- Pivot for a lever that lifts the safety shutters in a breaker's cradle. There is one on each side.
- It stands on the inner face of a 3 mm steel side plate, 195 mm behind the plate's front edge and 150 mm above its lower edge. Distances below are from that inner face.
- Lever: 4 mm thick with an 8 mm bore, lying 3 to 7 mm from the plate. It swings 19° each time the breaker is racked and must not wander sideways.
- The breaker's side passes at 18 mm.
- Load: the shutters press on the lever's tip with about 10 N, 93 mm from the pivot, and a ramp lifts it at 52 mm with 10 x 93 / 52 = 18 N. The pivot takes the 8 N difference, and about 18 x 15.5 / 24 = 12 N sideways from the ramp.
- The pivot is greased; 8,000 are needed a year.

With a load of some 14 N, strength does not set the sizes; the lever's 8 mm bore and its place do.

The stud is headed from wire, which suits 8,000 a year and wastes little steel. Its 14 mm collar takes up only 9 mm of the 8 mm wire, a short upset. The low-carbon steel also welds well: the collar is projection welded to the side plate, which needs no hole there. A flat face would spread the current over some 137 mm² and not weld soundly, so three domes on it gather the current on 15 mm² at most. They are 2.5 mm across and 0.8 mm high on a 10 mm circle; the heading punch forms them and the weld flattens them. Zinc plating follows on both together.

The collar is 2.9 mm thick and also stops the lever towards the plate. The bearing length is 7.95 mm in diameter, 0.05 mm under the bore. A groove for a standard 6 mm clip starts 7.1 mm from the plate, so the 4 mm lever has 4.2 mm between collar and clip: it turns freely but hardly moves sideways. The groove is cut after heading.

The stud ends at 9.5 mm, which leaves a land of 1.65 mm to hold the clip and 8.5 mm to the passing breaker.

CAD program (FreeCAD, mm):

```python
"""Lever stud. Projection welded to the inside of the side plate."""

import FreeCAD as App
import Part
from FreeCAD import Vector

PLAY = 0.05  # comes off a running shaft
CLIPS = {3.2: (7, 0.6), 4: (9, 0.7), 6: (12, 0.7), 8: (16, 1), 9: (18.5, 1.1)}


def turned(start, *steps, lead=0.4):
    """A round piece along z from start; each step is a diameter and the z at which it ends."""
    points, z = [], start
    for d, end in steps:
        points += [(d / 2, z), (d / 2, end)]
        z = end
    first, last = points[0][0], points[-1][0]
    points = [(first - lead, start), (first, start + lead), *points[1:-1], (last, z - lead), (last - lead, z)]
    corners = [Vector(x, 0, h) for x, h in [(0, start), *points, (0, z), (0, start)]]
    profile = Part.Face(Part.makePolygon(corners))
    return profile.revolve(Vector(0, 0, 0), Vector(0, 0, 1), 360)


def grooved(d, at, groove):
    """The steps of a shaft up to and through a clip's groove."""
    return (d, at), (groove, at + CLIPS[groove][1] + 0.05)


def domes(d, high, circle):
    """Three weld projections below z = 0; each is the end of a ball that lies in the collar."""
    r = (d**2 / 4 + high**2) / (2 * high)
    return [Part.makeSphere(r, App.Rotation(Vector(0, 0, 1), turn).multVec(Vector(circle / 2, 0, r - high))) for turn in (0, 120, 240)]


stud = turned(0, (14, 2.9), *grooved(8 - PLAY, 7.1, 6), (8 - PLAY, 9.5))
result = stud.fuse(domes(2.5, 0.8, 10))  # the weld flattens them, and the collar comes down on the plate
Part.show(result)
```
